The front half of a controller's keypad housing frames the digits, guides the keys and clamps the circuit board; 800 a year. Places are (x, y) from the middle of its 70 x 83 mm outline, heights from the mounting panel. The rear half meets it at 8 mm, with a lip 1.2 mm high set in 1.1 mm, which is cut away for 8 mm beside each M2.5 screw. The board's face is at 8.3 mm. A tinted window, 64 x 30.2 x 1 mm, is centred at (0, 23.8), over one upper and two lower groups of digits. Round keys of 7.4 mm stand at x = ±7.7 and ±23.1, y = −0.5, and at (0, −23.3), with four triangular ones 10 mm round the last; they rise to 19.7 and 20.7 mm and have 0.9 mm rims. M2.5 screws pass at (30, 4.7) and (−29.5, −28.5); 2.2 mm tapping screws come from behind at (27, −31) and (−23, −13). Fingers press with a few newtons.

One shell has to locate keys, window, board and screws together, which suits a moulding in ABS. Every feature is drawn along one axis, walls and bosses with 1 degree of draft, so the tool needs no slides, which matters at this small volume.

The face lies at 20 mm and the walls are 2 mm. Key openings are 0.4 mm larger all round than the keys, less than their 0.9 mm rims, so no key can fall out. Three openings frame the digits, one of 62 x 14.2 mm and two of 30.4 x 14.2 mm, with 1.2 mm bars between. The tinted window is glued behind them and overlaps their edges.

Four bosses reach down to the board and clamp it. Two are 7 mm across, with wells that sink the M2.5 heads below the face. Two are 5 mm, with pilot holes for the tapping screws that widen from 1.6 mm at the blind end to 1.9 mm at the mouth. A step inside the rim, 1.4 mm deep, takes the rear half's lip and lines up the two shells.

The part in CadQuery (millimetres):

```python
"""Display front."""

from math import radians, tan
import cadquery as cq

CLEAR = {2: 2.2, 2.5: 2.9, 3: 3.4, 4: 4.5}
LEAD = 0.5  # radius of the hollow's floor edges and of the digit openings' corners
WIDTH = 70
EDGE = 5.5  # from the left side to the M2.5 screw next to it
BOARD_T = 1.6
DISPLAY_H, DISPLAY_T, DISPLAY_R, PARTING, SHELL, DRAFT = 83, 20, 2.5, 8, 2, 1
DISPLAY_SCREWS = [(30, 4.7), (EDGE - WIDTH / 2, -28.5)]
SHELL_SCREWS = [(27, -31), (-23, -13)]
READOUT_W, READOUT_H, READOUT_Y, BAR = 62, 14.2, 23.8, 1.2
DISPLAY_BOARD_Z = 6.7
KEY_D, KEY_PITCH, KEY_ROW, HOME_Y, ARROW_OFF, ARROW_R = 7.4, 15.4, -0.5, -23.3, 10.8, 4.6
KEY_GAP = 0.4
ROUND_KEYS = [(KEY_PITCH * (k - 1.5), KEY_ROW) for k in range(4)] + [(0, HOME_Y)]
BOARD_TOP, CEILING = DISPLAY_BOARD_Z + BOARD_T, DISPLAY_T - SHELL
DISPLAY_HEAD_Z = 15.5
DISPLAY_BOSS_D = 7
SHELL_BOSS_D = 5
LIP_H = 1.4
LIP_W = 1.1


def display_outline(inset, z):
    outline = (
        cq.Sketch()
        .rect(WIDTH - 2 * inset, DISPLAY_H - 2 * inset)
        .vertices()
        .fillet(max(DISPLAY_R - inset, 1))
    )
    return cq.Workplane("XY", origin=(0, 0, z)).placeSketch(outline)


def drafted(d, z0, z1, places):
    """Round bosses or holes of diameter d at z0, which widen toward z1."""
    height = abs(z1 - z0)
    wide = d / 2 + height * tan(radians(DRAFT))
    cone = cq.Solid.makeCone(d / 2, wide, height, dir=cq.Vector(0, 0, z1 - z0))
    return (
        cq.Workplane("XY", origin=(0, 0, z0))
        .pushPoints(places)
        .eachpoint(lambda loc: cone.moved(loc), True)
    )


def display_room(z0, z1):
    """The hollow of a shell from its rim to its floor, whose edges are rounded."""
    return display_outline(SHELL, z0).extrude(z1 - z0, taper=DRAFT).faces(">Z").edges().fillet(LEAD)


shell = (
    display_outline(0, PARTING)
    .extrude(DISPLAY_T - PARTING, taper=DRAFT)
    .faces(">Z")
    .edges()
    .chamfer(0.6)
    .cut(display_room(PARTING, CEILING))
    .cut(display_outline(SHELL - LIP_W, PARTING).extrude(LIP_H, taper=DRAFT))
    .union(drafted(DISPLAY_BOSS_D, BOARD_TOP, CEILING, DISPLAY_SCREWS))
    .union(drafted(SHELL_BOSS_D, BOARD_TOP, CEILING, SHELL_SCREWS))
    .cut(drafted(5, DISPLAY_HEAD_Z, DISPLAY_T, DISPLAY_SCREWS))
    .cut(drafted(CLEAR[2.5], DISPLAY_HEAD_Z, BOARD_TOP, DISPLAY_SCREWS))
    .cut(drafted(1.6, CEILING - 0.5, BOARD_TOP, SHELL_SCREWS))
)

row = (READOUT_H + BAR) / 2
column = (READOUT_W + BAR) / 4
digits = (
    cq.Workplane("XY", origin=(0, 0, CEILING))
    .pushPoints([(0, READOUT_Y + row)])
    .rect(READOUT_W, READOUT_H)
    .pushPoints([(-column, READOUT_Y - row), (column, READOUT_Y - row)])
    .rect((READOUT_W - BAR) / 2, READOUT_H)
    .extrude(SHELL)
    .edges("|Z")
    .fillet(LEAD)
)
round_keys = (
    cq.Workplane("XY", origin=(0, 0, CEILING))
    .pushPoints(ROUND_KEYS)
    .circle(KEY_D / 2 + KEY_GAP)
    .extrude(SHELL)
)
arrow_keys = (
    cq.Workplane("XY", origin=(0, HOME_Y, CEILING))
    .polarArray(ARROW_OFF - 0.8, 0, 360, 4)
    .polygon(3, 2 * (ARROW_R + 2 * KEY_GAP))
    .extrude(SHELL)
    .edges("|Z")
    .fillet(0.8 + KEY_GAP)
)

result = shell.cut(digits).cut(round_keys).cut(arrow_keys)
```
